- Two of these grip the end of each drone arm and carry the motors' mounts above and below it: 400 a year.
- Datum: the arm's axis; x across, z up.
- Arm: aluminium tube, 50 mm outside, only 0.8 mm wall, so it must not be crushed at one spot.
- Motor mounts: flat feet that rest 30 mm above and 30 mm below the axis. M4 bolts run right through both feet at x = ±31, tightened to 1 N m.
- One clamp of each pair also takes a 4 mm dowel from below, which fixes the pod's angle on the arm.
- The tube ends 10 mm beyond the middle of the outer clamp.
- Peak load: 73 N upward on each clamp. Propeller wash and rain pass through.
- Weight counts, since it sits at the arm's tip.

One pair of bolts should hold the motor mounts and also grip the tube. I therefore make the clamp a block between the two feet, slit on one side. The bolt through the slit closes it, and no extra screw is needed.

It is milled from 6061-T6 flat bar, 70 x 60 mm and 7 mm thick. The 50.05 mm bore goes all round the tube, so the thin wall is pressed evenly. The slit is 2 mm wide.

At 1 N m an M4 bolt pulls 1 / (0.2 x 0.004) = 1.25 kN. That is far above the 73 N of thrust.

Four 8 mm holes lighten the corners. They leave about 3.5 mm toward the bore and 2 mm to the faces under the feet. A 3.98 mm hole from below holds the dowel as a press fit. All clamps have it, so there is only one kind.

CAD program (OpenSCAD, mm):

```openscad
// Pod clamp.

$fn = 192;

SIDES = [-1, 1];  // minus and plus, along x or z
M4_CLEAR = 4.5;
DOWEL_HOLE = 3.98;
SLIP = 0.05;  // play of a bored seat
ARM_D = 50;
POD_CLAMP_T = 7;
CLAMP_CROWN = 5;
CLAMP_EAR = 6;
CLAMP_EDGE = 4;
CLAMP_CORNER_R = 1;
CLAMP_SLIT = 2;
CLAMP_WINDOW = 8;
CLAMP_WINDOW_IN = [3, 1];  // the clamps' corners are drilled out, so far inside the bore's width and height

eps = 0.1;

function clamp_height(bore) = bore / 2 + CLAMP_CROWN;

module clamp_bolts(bore) {
    for (s = SIDES)
        translate([s * (bore / 2 + CLAMP_EAR), 0, 0])
            cylinder(d = M4_CLEAR, h = 2 * bore, center = true);
}

module clamp_windows(d) {
    for (s = SIDES, e = SIDES)
        translate([s * (d / 2 - CLAMP_WINDOW_IN[0]), e * (d / 2 - CLAMP_WINDOW_IN[1])])
            circle(d = CLAMP_WINDOW);
}

module clamp_profile(d) {
    offset(r = CLAMP_CORNER_R)
        offset(delta = -CLAMP_CORNER_R)
            square([2 * (d / 2 + CLAMP_EAR + CLAMP_EDGE), 2 * clamp_height(d)], center = true);
}

module clamp(d, t) {
    difference() {
        rotate([90, 0, 0])
            linear_extrude(height = t, center = true)
                difference() {
                    clamp_profile(d);
                    circle(d = d + SLIP);
                    clamp_windows(d);
                }
        translate([0, -t / 2 - eps, -CLAMP_SLIT / 2])
            cube([d, t + 2 * eps, CLAMP_SLIT]);
        clamp_bolts(d);
        translate([0, 0, -d])
            cylinder(d = DOWEL_HOLE, h = d);
    }
}

clamp(ARM_D, POD_CLAMP_T);
```
